Under a drip tray we need a vessel that collects coolant before a thin hose takes it away. It must buffer 250 litres, so that a slow outlet doesn't back up into the tray.

It is welded to the underside of the tray's floor, which is 800 mm wide over its folded edges. Between the tray's hangers there are 1,905 mm along the tray, and 350 mm are free below it. The coolant drops in through a 60 mm hole near the middle. Separate plates close the two ends. The outlet fitting has a 26.8 mm spigot and sits 195 mm off the centre line, towards the hose.

Six a year. Coolant and fine chips; painted outside and in.

The tray's floor serves as the lid, so the sump is only a U, folded from one 3 mm sheet of S235. Floor and long walls have no seam; the joints that must be sealed are the top edges, the two ends and the outlet fitting.

It is 780 mm wide, 10 mm inside the tray's edge on each side, which keeps the weld off the tray's folds. At 1,520 mm long and 275 mm high it holds 1.52 × 0.774 × 0.272 m = 320 litres.

Full, the coolant presses on the floor with 2.7 kPa. Taken as a strip hinged at both walls, the floor sees 0.75 × 0.0027 × 774² / 3² = 135 MPa, which S235 carries, though the floor can bow by up to 27 mm. The outlet hole is 27 mm, a loose fit for welding. The floor has no fall, so some liquid and chips stay behind.

The part in CadQuery (millimetres):

```python
"""Sump."""

import cadquery as cq

TRAY_T = 3
SUMP = (1520, 780, 275)

length, width, height = SUMP

inside = (
    cq.Workplane("XY", origin=(0, 0, TRAY_T))
    .box(length, width - 2 * TRAY_T, height - TRAY_T, centered=(True, True, False))
    .edges("|X and <Z")
    .fillet(TRAY_T)
)

drain = cq.Workplane("XY").center(0, width / 4).circle(27 / 2).extrude(TRAY_T)

sump = (
    cq.Workplane("XY")
    .box(length, width, height, centered=(True, True, False))
    .edges("|X and <Z")
    .fillet(2 * TRAY_T)
    .cut(inside)
    .cut(drain)
)

result = sump
```
